- Job: carry the electronics above the power board inside a spraying drone's body.
- Datum: centre of the body, +Y to the tail.
- Stands on four M3 standoffs at (±22, ±60).
- Carries, on foam tape: a flight controller 48 x 73 mm at the centre; a power module 34 x 36 at (-25, 90); a CAN hub 38 x 44 at (24, 90); a radio 56 x 36 at (0, -90). Together they weigh 208 g.
- Cable looms may be tied down along either long edge.
- Room: about 113 mm wide between rising cables, whose centres run 58 mm from the centre line; 250 mm long. M4 bolt heads, 7 mm across, stand level with the plate at (±62, ±62).
- Take 10 g on landing. It must not conduct, as live terminals lie below.
- Dry, 10 to 50 °C; 2,000 a year.

A flat plate is enough, since every unit is taped down and needs no bosses. Phenolic laminate insulates, which bare aluminium wouldn't above live terminals. Routing from sheet needs no tool of its own.

The plate is 110 x 232 mm, which covers all four units with a margin. At 2 mm it is strong enough: the two tail units weigh 76 g and sit 30 mm beyond the standoffs, so 10 g gives about 220 N mm. Over a section of 110 x 2² / 6 = 73 mm³ that is 3 MPa.

Four 3.4 mm holes take the standoff screws. Three 5 mm holes along each long edge, 48 mm from the centre line, take the cable ties. The corners are cut back and rounded.

The part in OpenSCAD (millimetres):

```openscad
// Deck. Z = 0 is its underside, on the standoffs, 26 mm above the body's centre.

$fn = 96;

POSTS = [for (x = [-22, 22], y = [-60, 60]) [x, y]];
POST_HOLE_D = 3.4;
DECK_T = 2;
eps = 0.01;

DECK_HALF = [[42, -116], [55, -100], [55, 100], [48, 116]];
DECK_PLAN = both_sides(DECK_HALF);
DECK_CORNER_R = 5;
DECK_TIES = [for (side = [1, -1], y = [-30, 0, 30]) [side * 48, y]];
TIE_HOLE_D = 5;

function both_sides(half) = concat(
    half,
    [for (i = [len(half) - 1 : -1 : 0]) [-half[i][0], half[i][1]]]
);

module outline(points, r) {
    offset(r = r)
        offset(delta = -r)
            polygon(points);
}

module drill(spots, d) {
    for (p = spots)
        translate([p[0], p[1], -eps])
            cylinder(h = DECK_T + 2 * eps, d = d);
}

module deck() {
    difference() {
        linear_extrude(height = DECK_T)
            outline(DECK_PLAN, DECK_CORNER_R);
        drill(POSTS, POST_HOLE_D);
        drill(DECK_TIES, TIE_HOLE_D);
    }
}

deck();
```
